A child opens this door under a toy quadcopter by hand, without tools, to reach the battery. Datum: y = 0 on the hinge axis, z = 0 on the belly's outer face, z upward into the craft; mm.

1. Hinge axis at z 1.75. Pin seats start at |x| 10.2, end at 13.2, and are 2.15 high. The belly is notched to |x| 10.2 for the door's neck.
2. Hatch: |x| up to 14, y 9.2 to 60.2, in a floor 0.7 thick. Hold on its rear edge. The battery bay's side walls overhang the hatch from |x| 13.2 outward; they end at z 0.8 and stop the door there as it closes.
3. The battery, 25 × 41.5 × 7.5, lies level on the door at z 1.9 from y 7.2. A plug lies at the same height, centred on y 51.8.
4. Free room for a catch: y 54.5 to 62, up to z 9.
5. In a fall the battery presses on the door with 12.5 N.
6. It swings 206°, until it lies on the nose.
7. 100,000 a year.

Hinge, plate and catch can be one moulding if the plastic bends often without cracking, so I use polypropylene.

The plate is 0.8 mm thick and clears the hatch by 0.25 mm a side. It thickens to 1.9 mm toward the front. Two runners, 3 mm wide, carry that height on to the plug, so battery and plug lie level. The front edge is rounded about the hinge axis so that it can swing. The pins are 2 mm across and 2.8 mm long.

The catch is an upturned U, 15 mm wide, with a front leg about 1.1 mm thick and a rear leg about 1.3 mm. Its rear leg has a barb that reaches 0.8 mm over the hatch's edge, and ends in a tab 1.5 mm below the belly for a fingertip. Standing the U up in the free room gives the legs their length, and so their spring. I estimate 5 N to free it, to be tested.

In a fall the barb carries 12.5 N × 28/60, about 6 N.

The model, in build123d:

```python
"""Battery door.

Here the hinge axis is at y = -24.2 and the belly's outer face at z = 55: add 24.2 to y and take 55 from z to get the brief's figures.
"""

import math
from build123d import *

WALL = 0.7  # of the polypropylene shells
DRAFT = 1
BELLY = 55
FLOOR = BELLY + WALL
BAY_FRONT = -19.8
PAD_THICK = 4
PAD_SQUEEZE = 1.2
CELL_L = 41.5
CELL_FRONT = BAY_FRONT + PAD_THICK - PAD_SQUEEZE
CELL_END = CELL_FRONT + CELL_L
END_WALL = 1.2
HINGE_Y, HINGE_Z, HINGE_HALF, HINGE_PIN_D, HINGE_PIN_L = -24.2, FLOOR + 1.05, 10, 2, 2.8
KNUCKLE_R = HINGE_Z - BELLY
HATCH_HALF = 14
HATCH_FRONT = CELL_FRONT + 2
HATCH_REAR = 36
HATCH_PLAY = 0.25
DOOR_WALL, DOOR_THICK = 0.8, 1.9  # thickest where it meets the nose
RUNNER_X, RUNNER_WIDE, CELL_LOW = 5, 3, BELLY + DOOR_THICK  # cell and plug lie level on two runners of the door
DOOR_BACK = [(HINGE_Y, KNUCKLE_R), (HINGE_Y + 2, KNUCKLE_R), (-18, 1.6), (-11, DOOR_THICK), (-3, DOOR_THICK), (5, DOOR_WALL)]  # y, thickness
LATCH_Y = 30.8
LATCH_HALF = 7.5
LATCH_TOP = 63.8
LATCH_WALL = 1.2
LATCH_BARB = 0.8
LATCH_CATCH = FLOOR + 0.2
CELL_PLUG_WIDE = 3.4
CRADLE_PLAY = 0.2
CRADLE_Y = CELL_END + END_WALL + CRADLE_PLAY + CELL_PLUG_WIDE / 2


def tan(degrees):
    return math.tan(math.radians(degrees))


def block(x0, x1, y0, y1, tip, foot, draft=DRAFT, corner=0.0):
    """A rib or pocket: x0 to x1 and y0 to y1 at the height tip, and wider by its draft toward foot."""
    high = abs(foot - tip)
    more = high * tan(draft)
    face = Face.make_rect(x1 - x0 + 2 * more, y1 - y0 + 2 * more)
    if corner:
        face = face.fillet_2d(corner + more, face.vertices())
    solid = Solid.extrude_taper(face, (0, 0, high), draft) if draft else Solid.extrude(face, (0, 0, high))
    return Location(((x0 + x1) / 2, (y0 + y1) / 2, foot), (180 * (tip < foot), 0, 0)) * solid


def across(points, half):
    """A side view (y, z) drawn out to both sides of the middle."""
    return Solid.extrude(Face(Wire.make_polygon([(-half, y, z) for y, z in points])), (2 * half, 0, 0))


def both_sides(x0, x1, *rest):
    return [block(x0, x1, *rest), block(-x1, -x0, *rest)]


def latch_profile(inside):
    """The side view of the door's spring latch (y, z): its outline, or the gap between its legs."""
    y, rear, tab = LATCH_Y, HATCH_REAR - HATCH_PLAY, BELLY - 1.5
    if inside:
        return [(y + LATCH_WALL - 0.2, tab - 1), (rear - LATCH_WALL + 0.1, tab - 1), (y + 3.85 - LATCH_WALL, LATCH_TOP - LATCH_WALL), (y + LATCH_WALL + 0.1, LATCH_TOP - LATCH_WALL)]
    return [(y, BELLY), (y + 2, BELLY), (y + 2, tab), (rear, tab), (rear, LATCH_CATCH), (HATCH_REAR + LATCH_BARB, LATCH_CATCH), (HATCH_REAR + LATCH_BARB, LATCH_CATCH + 0.5),
            (rear - 0.55, LATCH_CATCH + 3.4), (y + 3.8, LATCH_TOP), (y + 0.3, LATCH_TOP)]


def latch_block(less=0.0):
    return block(less - LATCH_HALF, LATCH_HALF - less, LATCH_Y - 2, HATCH_REAR + 2, LATCH_TOP + 0.5, BELLY - 4)


half, front, rear, notch = HATCH_HALF - HATCH_PLAY, HATCH_FRONT + HATCH_PLAY, HATCH_REAR - HATCH_PLAY, LATCH_HALF + 1.3
back = across([(HINGE_Y, BELLY), (DOOR_BACK[-1][0], BELLY), *((y, BELLY + thick) for y, thick in DOOR_BACK[::-1])], HINGE_HALF)
with BuildPart() as door:
    with BuildSketch(Plane.XY.offset(BELLY)) as plan:
        right = [(HINGE_HALF, HINGE_Y), (HINGE_HALF, front), (half, front), (half, rear), (notch, rear), (notch, LATCH_Y + 0.4)]
        Polygon(*right, *[(-x, y) for x, y in right[::-1]], align=None)
    extrude(amount=DOOR_WALL)
    add(back & Solid.extrude(plan.sketch.face(), (0, 0, 2 * DOOR_THICK)))
    with BuildSketch(Plane.YZ.offset(-HINGE_HALF)):  # the front edge is rounded about the hinge
        with Locations((HINGE_Y, HINGE_Z)):
            Circle(KNUCKLE_R)
            Rectangle(4, 4, align=(Align.MAX, Align.MAX), mode=Mode.INTERSECT)
    extrude(amount=2 * HINGE_HALF)
    for side in (1, -1):
        with Locations(Location((side * (HINGE_HALF - 1), HINGE_Y, HINGE_Z), (0, 90, 0))):
            Cylinder(KNUCKLE_R, 2)
        with Locations(Location((side * (HINGE_HALF + HINGE_PIN_L / 2), HINGE_Y, HINGE_Z), (0, 90, 0))):
            Cylinder(HINGE_PIN_D / 2, HINGE_PIN_L)
    add((across(latch_profile(False), 2 * LATCH_HALF) - across(latch_profile(True), 3 * LATCH_HALF)) & latch_block())
    add(both_sides(RUNNER_X - RUNNER_WIDE / 2, RUNNER_X + RUNNER_WIDE / 2, DOOR_BACK[-2][0] - 1, CRADLE_Y + CELL_PLUG_WIDE / 2, CELL_LOW, BELLY + DOOR_WALL / 2, 20))

result = door.part
```
